Hot air in a drying oven is drawn from the chamber on the left and sent down a duct to a heater under the floor. This part forms the duct against the liner's left wall. From the liner's inner faces: x from the left wall, y from the front, z from the bottom, in mm.

- Liner: 386 deep, 492 high. M4 threads in the wall at y 21 and 370, z 80 and 420.
- Fan intake box, 208 × 264, fixed to the duct side, centred at y 197, z 325. Flow about 190 m³/h.
- Inlet tube in the duct: reaches x 48.5.
- Shelves begin at x 56.
- Floor plate: underside z 28.2, left edge x 53.5, needs support. Air leaves below it.
- 5 mm probe: y 197, z 429.
- Shelf rails, M3: y 39 and 309, z 73, 249 and 425; 150 N in all.
- 250 °C, vapour; removable from the chamber.
- 1,000 a year.

The duct is a hat section in 0.8 mm stainless steel 304. Its 18 mm flanges turn outward along the liner wall, so all four screws can be reached from the chamber.

The depth has little choice. The inlet tube reaches 48.5 mm and the shelves start at 56 mm. A 50 mm hat leaves 0.7 mm behind its sheet.

Thirty slots of 50 × 8 mm stand in two columns, all within the intake box, so the fan draws chamber air through them. Their 12,000 mm² passes the estimated 190 m³/h at 0.053 / 0.012 = 4.4 m/s. The probe has its own slot, 10 × 18 mm.

Below floor level the face is cut away to let the air out. Above that opening a lip turns 14 mm into the chamber and carries the floor plate's edge. A folded top closes the duct.

Six 4.2 mm holes take M3 clinch nuts for the rails, as the sheet is too thin to tap. Laser cutting suits the fine corner reliefs where these folds meet.

The part in CadQuery (millimetres):

```python
"""Baffle, placed as in the cabinet: the brief's datum, the liner's inner corner at left, front and bottom, is at (116, 14, 108)."""

import cadquery as cq

S = 0.8
M3_CLINCH = 4.2
MID_Z = 358
LINER_L = 116
LINER_LOW = 108
BAFFLE_X, BAFFLE_FRONT, BAFFLE_BACK, BAFFLE_TOP = 166, 45, 374, 572
FLOOR_Z = 137
AIR_Y = 211
PROBE_Z = 537
WALL_SLOT, WALL_SLOT_PITCH, WALL_SLOT_ROWS, WALL_SLOT_Z = (50, 8), (134, 17), 15, 433
RAIL_Y = (65, 335)


def about(middle, pitch, count=2):
    return [middle + pitch * (k - (count - 1) / 2) for k in range(count)]


BAFFLE_SCREWS = [(y, z) for y in (BAFFLE_FRONT - 10, BAFFLE_BACK + 10) for z in about(MID_Z, 340)]
RAIL_SCREWS = [(y - 12, z) for y in RAIL_Y for z in about(357, 176, 3)]


def front(y):
    return cq.Workplane("XZ", origin=(0, y, 0))


def side(x):
    return cq.Workplane("YZ", origin=(x, 0, 0))


def level(z):
    return cq.Workplane("XY", origin=(0, 0, z))


def holes(x, places, d, depth=8):
    return side(x).pushPoints(places).circle(d / 2).extrude(-depth)


def fold(workplane, points, t, length):
    """Sheet folded square along the points, its metal on their left; the inside radius is one thickness."""
    line = [cq.Vector(*p) for p in points]
    steps = [(b - a).normalized() for a, b in zip(line, line[1:])]
    normals = [cq.Vector(), *(cq.Vector(-d.y, d.x) for d in steps), cq.Vector()]
    back = [p + (a + b) * t for p, a, b in zip(line, normals, normals[1:])]
    sheet = workplane.polyline(line + back[::-1]).close().extrude(length)
    for k in range(1, len(line) - 1):
        left_turn = normals[k].cross(normals[k + 1]).z > 0
        outside, inside = (line[k], back[k]) if left_turn else (back[k], line[k])
        for corner, radius in ((inside, t), (outside, 2 * t)):
            middle = workplane.plane.toWorldCoords(corner + cq.Vector(0, 0, length / 2))
            sheet = sheet.edges(cq.selectors.NearestToPointSelector(middle.toTuple())).fillet(radius)
    return sheet


near, far, low, top = BAFFLE_FRONT, BAFFLE_BACK, LINER_LOW + 0.5, BAFFLE_TOP - 2 * S
hat = [(LINER_L + S, near - 18), (LINER_L + S, near), (BAFFLE_X, near), (BAFFLE_X, far), (LINER_L + S, far), (LINER_L + S, far + 18)]
top_flange = [(BAFFLE_X, top - 5), (BAFFLE_X, BAFFLE_TOP), (LINER_L + 0.5, BAFFLE_TOP)]
floor_flange = [(BAFFLE_X + 14, FLOOR_Z - S), (BAFFLE_X, FLOOR_Z - S), (BAFFLE_X, FLOOR_Z + 5)]

opening = cq.Workplane("XY", origin=(BAFFLE_X - 3, near, low)).box(3, far - near, FLOOR_Z - low, centered=False)
wall_slots = (
    side(BAFFLE_X)
    .center(AIR_Y, WALL_SLOT_Z)
    .rarray(*WALL_SLOT_PITCH, 2, WALL_SLOT_ROWS)
    .rect(*WALL_SLOT)
    .extrude(-S)
)
probe_slot = side(BAFFLE_X).center(AIR_Y, PROBE_Z).slot2D(18, 10, 90).extrude(-S)

baffle = (
    fold(level(low), hat, S, top - low)
    .cut(opening)
    .union(fold(front(far - 2 * S), top_flange, S, far - near - 4 * S))
    .union(fold(front(far - 6), floor_flange, S, far - near - 12))
    .cut(wall_slots)
    .cut(probe_slot)
    .cut(holes(LINER_L + S, BAFFLE_SCREWS, 5))
    .cut(holes(BAFFLE_X, RAIL_SCREWS, M3_CLINCH))
)

result = baffle
```
